- Job: a fixed post with a rubber pad at its tip, which ends the swing of a motor-driven camera axis.
- Used at two places on each craft, 80 a year in all; one part should serve both.
- Datum: z = 0 is the flat seat it stands on. An M4 screw comes through the seat from behind and reaches 10 mm into it.
- A lug on a turning disc strikes the pad from the side. The lug spans z = 42 to 46 at one place and 44 to 48 at the other.
- Pad: a bought rubber sleeve for a 6 mm neck, 5.8 mm bore when free, 10 mm outside, 7 mm long.
- The pin's axis is 35 mm from the motor's axis. The motor and its flange fill a radius of 28 mm.
- Load: about 90 N sideways on the pad, when the axis arrives at its full 120 degrees a second with the motor still pushing. The motor's 0.8 N m peak alone gives 23 N; the turning mass has about 0.01 kg m².

One length has to meet the lug at both places. At 47 mm, with the pad on the last 7 mm, the rubber covers the whole lug at the nearer place and 3 of its 4 mm at the farther one.

I turn the pin from 10 mm bright 6061 bar, so the outside needs no cut. It is as thick as the pad and leaves 2 mm to the motor's flange. A 6 mm neck stretches the sleeve by 0.2 mm, which holds it on, and the shoulder behind it keeps the sleeve from sliding down.

The foot has 11.5 mm of M4 thread for the 10 mm of screw. The swing brings 0.022 J. If the rubber gives 1 mm, half its wall, the motor adds 0.023 J on the way, and the force climbs to about 90 N. At the seat, 90 N x 45.5 mm is about 4.1 N m. That is 42 MPa in the drilled section and roughly 910 N of extra pull on the screw, so a single M4 is enough. Both ends have 0.5 mm chamfers; the upper one helps the sleeve on.

The model, in FreeCAD:

```python
"""Stop pin."""

from math import radians, tan

import FreeCAD as App
import Part
from FreeCAD import Vector

PITCH = {2.5: 0.45, 3: 0.5, 4: 0.7, 6: 1}  # ISO coarse
STOP_D = 10
STOP_L = 47
STOP_NECK = (6, 7)
STOP_THREAD = 11.5
STOP_EDGE = 0.5


def drill_depth(d, thread):
    return thread + 3 * PITCH[d]


def turned(profile):
    """The solid that a half section of (radius, z) sweeps about z."""
    points = [Vector(x, 0, z) for x, z in profile]
    face = Part.Face(Part.makePolygon(points + points[:1]))
    return face.revolve(Vector(0, 0, 0), Vector(0, 0, 1), 360)


def tapped(d, thread, depth=None, point=118):
    """What a blind tapped hole takes away, from z = 0 down."""
    core, depth = (d - PITCH[d]) / 2, depth or drill_depth(d, thread)
    return turned([(0, 0), (0, -depth - core / tan(radians(point / 2))), (core, -depth), (core, -thread), (d / 2, -thread), (d / 2, 0)])


r, neck, shoulder = STOP_D / 2, STOP_NECK[0] / 2, STOP_L - STOP_NECK[1]
pin = turned([(0, 0), (r - STOP_EDGE, 0), (r, STOP_EDGE), (r, shoulder), (neck, shoulder), (neck, STOP_L - STOP_EDGE), (neck - STOP_EDGE, STOP_L), (0, STOP_L)])
pin = pin.cut(tapped(4, STOP_THREAD).rotated(Vector(0, 0, 0), Vector(1, 0, 0), 180))

result = pin
Part.show(result)
```
